- Where it works: along the lower edge of a sand screen's side wall, dragged through the beach at 2.5 km/h while the screen shakes 5 times a second.
- It takes the wear in place of the wall, and the sifter stands on it when it is set down.
- Datum: the rearmost of three 9 mm holes in the wall; the others lie at 62 forward and 13 down, and 86 forward and 26 up.
- The wall is 5 mm thick. Its edge passes 18 mm below the datum and falls 17 degrees toward the front, until it turns up 113 mm forward of the datum.
- M8 x 16 screws come from the wall's outer side. The inner side is hard to reach with a spanner.
- Load: 253 kg on two skids at worst, 1,240 N each.
- Replaced in a hire company's workshop. 120 a year.

Abrasion decides the material: 450 HB wear plate, 8 mm thick. It can be laser cut and still tapped, so the three M8 threads are in the skid itself. The screws go in from outside, and a worn skid comes off with one key.

The strip is 260 mm long and lies parallel to the wall's edge, about 8 mm below it, so the sand under the edge meets the skid first. The strip's lower edge ends 87 mm forward of the datum, so the last 26 mm of the wall's edge and the nose above it go bare through the sand and still wear; look at them with each new skid. There the skid as drawn fails to take the wear in place of the wall. The strip's lower front corner must go 28 mm farther along the strip, to 113 mm forward of the datum, where the wall's edge turns up. The front tooth still reaches lowest then, by over 2 mm, and the nose stays bare. Seven teeth of 14 mm stand below that. An arm at the front rises to the third screw, which lies well above the line of the other two and so keeps the strip from turning about them.

Standing is no problem. The strip slopes 17 degrees, so on a hard floor the front tooth stands on its rounded front corner, 2 mm in radius and 8 mm wide, and not on its flat tip. On a steel floor 1,240 N press there with 1,690 MPa at most. In such a line contact the plate, with a yield of about 1,100 MPa, gives only from 1.8 times that, 1,980 MPa.

The part in OpenSCAD (millimetres):

```openscad
// Skid. A toothed wear strip that reaches below the wall's edge. Set down, the sifter stands on two skids and on a rake at its rear.
//
// x runs through the strip's thickness from its middle, y forward, z up. The datum hole is at y = 737, z = 101.

$fn = 96;

SKID_T = 8;
SKID_LINE = [[620, 135], [802, 80]];
SKID_SCREWS = [[737, 101], [799, 88], [823, 127]];
SCREW_D = 8;

// The points of a corner's rounding; a corner without a radius stays sharp.
function rounded(before, corner, after) =
    let (here = [corner[0], corner[1]])
    len(corner) == 2 ? [here] :
    let (
        r = corner[2],
        a = atan2(here[1] - before[1], here[0] - before[0]),
        b = atan2(after[1] - here[1], after[0] - here[0]),
        turn = (b - a + 540) % 360 - 180,
        side = sign(turn),
        reach = r * tan(abs(turn) / 2),
        start = here - reach * [cos(a), sin(a)],
        centre = start + side * r * [-sin(a), cos(a)],
        steps = ceil($fn * abs(turn) / 360)
    )
    [for (i = [0:steps])
        let (t = a + turn * i / steps)
        centre + side * r * [sin(t), -cos(t)]];

// A flat outline: corners are [u, v] or [u, v, radius].
module outline(corners) {
    n = len(corners);
    polygon([for (i = [0:n - 1])
        each rounded(corners[(i + n - 1) % n], corners[i], corners[(i + 1) % n])]);
}

edge = SKID_LINE[1] - SKID_LINE[0];
teeth = [for (u = [-30:36:219])
    each [[u, -24], [u + 8, -38, 2], [u + 22, -38, 2], [u + 28, -24]]];

module skid() {
    rotate([90, 0, 90])
        linear_extrude(SKID_T, center = true)
            difference() {
                translate(SKID_LINE[0])
                    rotate(atan2(edge[1], edge[0]))
                        outline(concat(
                            [[-40, -4, 4], [-40, -24, 3]],
                            teeth,
                            [[220, -24, 3], [210, 62, 10], [186, 62, 10], [160, 18, 20]]
                        ));
                for (at = SKID_SCREWS)
                    translate(at)
                        circle(d = SCREW_D);
            }
}

skid();
```
